This arm carries the right hip joint of a worn lifting aid from its back housing. Datum: the joint's 8 mm hinge pin, along x; x is forward, y up, z outward, in mm. The swinging hip block fills x -29 to 21 on the pin. The thigh link turns on this block, about an axis 44 below the pin, from 25 degrees back to 120 forward; it lies outside z 12, with a horn in to z 1.5, and must pass the fork wherever the block swings. The mounting face is at z -8, with M5 screws at (-167, 40), (-142, 40), (-169, 123) and (-150, 123), and a pocket of 7.2 × 14.2, 2.7 deep, midway in each pair. A belt plate at z -22 takes M5 screws at (-76, 14) and (-40, 14). The block's finger, x 11 to 20, must land at z 2, y 18 to 28, when swung 10 degrees in, and at y 7, z -24 to -16.5, when 30 out. Loads are 36 N·m about z with 177 N, mostly upward, and 27 N·m about the pin against either stop. Outdoor use, mud; 100 a year.

The arm must be stiff in its plane and carry a hinge and two accurate stops, so it is milled from 6061 plate in one piece, the bore is reamed for the pin, and it is powder-coated. Bore, stops, keys and mounting face are masked, as a coat of 0.06 to 0.1 mm would choke the bore and use up the keys' play of 0.1 mm a side.

A fork with a 50.6 mm gap takes the block. Fork and screw pads keep 16 mm of thickness. The lattice between them is 12 mm, with six triangular windows and pockets from the inner face that leave a 1.2 mm outer skin and 1.5 mm edge walls. The top tab's outer face slopes in, which thins the upper screw pad to 13 mm at its top and the skin to 0.7 mm at the top of the rear pocket. Pocket corners of 3.2 mm radius suit a 6 mm cutter.

The stops work close to the pin: 27 N·m at 25 mm is about 1.1 kN, and at 20 mm about 1.35 kN. The inward one is therefore a 6 mm thick floor in the fork's corner, which meets the upper two thirds of the finger's face, and the outward one a ledge, 7.5 mm wide and 9.5 mm deep under the load, tied to the front prong.

Two 10 mm bosses reach in to the belt plate. Keys of 7 × 14 × 2.5 mm between the mounting screws take the shear.

The part in build123d (millimetres):

```python
"""Truss right. The origin lies 44 mm below the hinge pin, so y here is the brief's y plus 44."""

from math import atan2, degrees, radians, tan
from build123d import *

HINGE_V = 44
CLEAR = {3: 3.4, 4: 4.5, 5: 5.5}
LEAD_IN = 0.4
TRUSS_T = 16
FORK = (-29.3, 21.3)
PRONG_U, PRONG_V = (-41, 32), 35
PRONG_BEVEL = 4.8  # lets hip block and thigh link by at the ends of both ranges
CORNER, NOOK = 3.2, 2.1  # inside corners of pockets; those of the truss's windows and fork
TRUSS_OUTLINE = [(-176, 65, 2), (-141, 66, 6), (-85, 49.5, 20), (PRONG_U[0], 51.5, NOOK), (PRONG_U[0], PRONG_V, 2), (FORK[0], PRONG_V), (FORK[0], 59.5, NOOK),
                 (-3, 73, 5), (FORK[1], 63, NOOK), (FORK[1], PRONG_V + 4), (FORK[1] + 2, PRONG_V), (PRONG_U[1], PRONG_V), (PRONG_U[1], 82, 3), (-50, 123, 60),
                 (-132, 159, CORNER), (-134, 181, 5), (-176, 181, 2)]
TRUSS_WINDOWS = [[(-132, 120), (-133, 86), (-110, 82)], [(-128, 128), (-107, 86), (-95, 117)], [(-93, 103), (-103, 77), (-82, 75)],
                 [(-90, 115), (-76, 70), (-60, 105)], [(-58, 97), (-70, 68), (-43, 69)], [(-55, 102), (-42, 73), (-17, 90)]]
TAB_SLOPE = [(182, TRUSS_T / 2 - 4), (157, TRUSS_T / 2)]  # (v, z): the top tab slopes in toward the housing
TRUSS_SCREWS = [(-167, 84), (-142, 84), (-169, 167), (-150, 167)]
PLATE_SCREWS = [(-76, 58), (-40, 58)]
SCREW_SEAT_D, TRUSS_SEAT_Z, PLATE_SEAT_Z, PLATE_BOSS_D = 10.2, -6, -2, 10  # the depths of the screws' seats
KEY = (7, 14, 2.5)
KEY_EASE = 0.6
PRONG_ZONES = [[(-47, 25), (-20, 25), (-20, 65), (-47, 65, 6)], [(FORK[1], 25), (42, 25), (42, 95), (FORK[1], 95)]]
LATTICE_Z, ROOT_Z, ROOT_U, PAD_END = -4, 2, -135, 6.5
TRUSS_SKIN, TRUSS_WALL = 1.2, 1.5  # what the pocket in each bay of the inner face leaves
TRUSS_BAYS = [[(-176, 89.5), (-133.5, 89.5), (-133.5, 161.5), (-176, 161.5)], [(-176, 65), (-141, 66), (-141, 78.5), (-176, 78.5)],
              [(-133.5, 130), (-93, 116.5), (-84, 138), (-133.5, 159.5)], [(-93, 116), (-58, 104.5), (-50, 123), (-84, 138)], [(-58, 103), (-24, 92), (-18, 104), (-50, 122)],
              [(-41, 73.5), (-33, 62), (-11, 74), (-20, 88)], [(-71, 50.5), (-46, 53), (-46, 69), (-71, 68)], [(-108, 56.5), (-81, 49.5), (-81, 75), (-104, 77)],
              [(-134, 65), (-108, 57), (-104, 77), (-134, 83.5)]]
FINGER_U, FINGER_V, LANDING_Z = (11, 20), (62, 72), 2
LEDGE_V, LEDGE_Z = (41.5, 51), (-24, -16.5)
LANDING = [(u, v, CORNER) for u, v in ((FINGER_U[0] - 1.3, 58), (FORK[1], 58), (FORK[1], FINGER_V[1] + 3.5), (FINGER_U[0] - 1.3, FINGER_V[1] + 3.5))]
LEDGE = [(FINGER_U[0], LEDGE_V[0], 1), (PRONG_U[1], LEDGE_V[0], 2), (PRONG_U[1], 58, 4), (23.5, 58, 2), (23.5, LEDGE_V[1], CORNER), (FINGER_U[0], LEDGE_V[1], 1)]
PIN_D = 8
PIN_HEAD = (13, 2.5)
PLATE_T, PLATE_Z = 3, -25
UP = (Align.CENTER, Align.CENTER, Align.MIN)
INWARD = (0, 0, -1)
AFT = (-1, 0, 0)
ABOVE = (0, 1, 0)


def corner(before, p, after):
    """How far a path turns left at p, and how much of each leg the radius of p takes."""
    turn = degrees(atan2(after[1] - p[1], after[0] - p[0]) - atan2(p[1] - before[1], p[0] - before[0]))
    turn = (turn + 180) % 360 - 180
    return turn, p[2] * tan(radians(abs(turn) / 2)) if len(p) > 2 else 0


def outline(points):
    """A face through corners (x, y) or (x, y, radius)."""
    stops = []
    for before, p, after in zip(points[-1:] + points[:-1], points, points[1:] + points[:1]):
        turn, leg = corner(before, p, after)
        here = Vector(p[:2])
        way_in, way_out = (here - Vector(before[:2])).normalized(), (Vector(after[:2]) - here).normalized()
        stops.append((here - way_in * leg, way_in, here + way_out * leg, leg))
    edges = []
    for (start, way, end, leg), following in zip(stops, stops[1:] + stops[:1]):
        if leg:
            edges.append(Edge.make_tangent_arc(start, way, end))
        if (following[0] - end).length > 1e-6:
            edges.append(Edge.make_line(end, following[0]))
    face = Face(Wire(edges))
    return face if face.normal_at().Z > 0 else -face


def slab(shape, low, high, mode=Mode.ADD):
    """Extrudes a flat shape between two heights."""
    extrude(shape.moved(Pos(0, 0, low)), amount=high - low, dir=(0, 0, 1), mode=mode)


def bore(at, along, d, depth, point=0):
    """A hole from a point along a direction; point: the drill's angle, where the hole is blind."""
    start = Plane(origin=at, z_dir=along)
    add(Solid.make_cylinder(d / 2, depth, start), mode=Mode.SUBTRACT)
    if point:
        add(Solid.make_cone(d / 2, 0, d / 2 / tan(radians(point / 2)), start.offset(depth)), mode=Mode.SUBTRACT)


def lead_in(at, along, d, size=LEAD_IN):
    """The chamfer at the mouth of a hole."""
    add(Solid.make_cone(d / 2 + size, d / 2 - size, 2 * size, Plane(origin=at, z_dir=along)), mode=Mode.SUBTRACT)


SCREW_PAIRS = [((a[0] + b[0]) / 2, a[1], b[0] - a[0]) for a, b in (TRUSS_SCREWS[:2], TRUSS_SCREWS[2:])]  # u, v, pitch


def keys(play=0):
    """The two keys between the mounting screws, or with play their pockets."""
    with BuildPart() as pair:
        with Locations(*[p[:2] for p in SCREW_PAIRS]):
            Box(KEY[0] + play, KEY[1] + play, 2 * (KEY[2] + play))
        if not play:
            chamfer(pair.edges().filter_by(Plane.XY), KEY_EASE)
    return pair.part


def truss_pads():
    """The pads under the two pairs of screws."""
    return [outline([(u + i * (pitch / 2 + PAD_END), v + k * KEY[1] / 2, 6) for i, k in ((-1, -1), (1, -1), (1, 1), (-1, 1))]) for u, v, pitch in SCREW_PAIRS]


def lattice_zone():
    """All that lies ahead of the root, with a tongue under each pad."""
    _, low, high, _ = PRONG_ZONES[1]
    tongues = [p for u, v, pitch in SCREW_PAIRS for p in ((ROOT_U, v - KEY[1] / 2, CORNER), (u - pitch / 2 - PAD_END, v - KEY[1] / 2, 6),
                                                          (u - pitch / 2 - PAD_END, v + KEY[1] / 2, 6), (ROOT_U, v + KEY[1] / 2, CORNER))]
    return outline([(ROOT_U, low[1]), *tongues[:-1], (-146, tongues[-1][1], 6), (-126, 158), high, low])


def truss_windows():
    return [outline([(*p, NOOK) for p in window]) for window in TRUSS_WINDOWS]


def truss_pockets():
    return [Face(outline(bay).outer_wire().offset_2d(-TRUSS_WALL - CORNER, Kind.INTERSECTION).offset_2d(CORNER)) for bay in TRUSS_BAYS]


BEVEL_FROM = HINGE_V + PIN_HEAD[0] / 2

half = TRUSS_T / 2
with BuildPart() as truss:
    slab(outline(TRUSS_OUTLINE), ROOT_Z, half)
    slab(outline(TRUSS_OUTLINE) & lattice_zone(), LATTICE_Z, ROOT_Z)
    for solid in [outline(TRUSS_OUTLINE) & outline(zone) for zone in PRONG_ZONES] + truss_pads():
        slab(solid, -half, LATTICE_Z)
    add(Pos(0, 0, -half) * keys())
    with Locations(*[(u, v, PLATE_Z + PLATE_T) for u, v in PLATE_SCREWS]):
        Cylinder(PLATE_BOSS_D / 2, -PLATE_Z - PLATE_T, align=UP)
    slab(outline(LEDGE), LEDGE_Z[0], -half)
    slab(outline([(0, PRONG_V), (FORK[1], PRONG_V), (FORK[1], FINGER_V[0]), (0, FINGER_V[0])]), LEDGE_Z[1], -half, Mode.SUBTRACT)
    slab(outline(LANDING), -half, LANDING_Z, Mode.SUBTRACT)
    for window in truss_windows():
        slab(window, -half, half, Mode.SUBTRACT)
    for pocket in truss_pockets():
        slab(pocket, -half, half - TRUSS_SKIN, Mode.SUBTRACT)
    extrude(Plane.YZ * outline([*TAB_SLOPE, (TAB_SLOPE[0][0], half)]), amount=-TRUSS_OUTLINE[0][0], dir=AFT, mode=Mode.SUBTRACT)
    for screws, seat in ((TRUSS_SCREWS, TRUSS_SEAT_Z), (PLATE_SCREWS, PLATE_SEAT_Z)):
        for u, v in screws:
            bore((u, v, half), INWARD, SCREW_SEAT_D, half - seat)
            bore((u, v, half), INWARD, CLEAR[5], half - PLATE_Z)
    # The prongs' ends are bevelled for the hip block's shoulder and lug, and the front edge for the thigh link
    for k in (-1, 1):
        tip = [(PRONG_V, k * half), (PRONG_V + PRONG_BEVEL, k * half), (PRONG_V, k * (half - PRONG_BEVEL))]
        extrude(Plane.YZ.offset(PRONG_U[0]) * outline(tip), amount=PRONG_U[1] - PRONG_U[0], mode=Mode.SUBTRACT)
    bevel = [(half, PRONG_U[1] - PRONG_BEVEL), (half, PRONG_U[1]), (half - PRONG_BEVEL, PRONG_U[1])]
    extrude(Plane.ZX.offset(BEVEL_FROM) * outline(bevel), amount=35, dir=ABOVE, mode=Mode.SUBTRACT)
    with Locations((PRONG_U[1] + 0.5, BEVEL_FROM, half - PRONG_BEVEL - 0.5)):
        Cone(0, PRONG_BEVEL + 1, PRONG_BEVEL + 1, align=UP, mode=Mode.SUBTRACT)
    bore((PRONG_U[1], HINGE_V, 0), AFT, PIN_D, PRONG_U[1] - PRONG_U[0])
    lead_in((PRONG_U[1], HINGE_V, 0), AFT, PIN_D)

result = truss.part
```
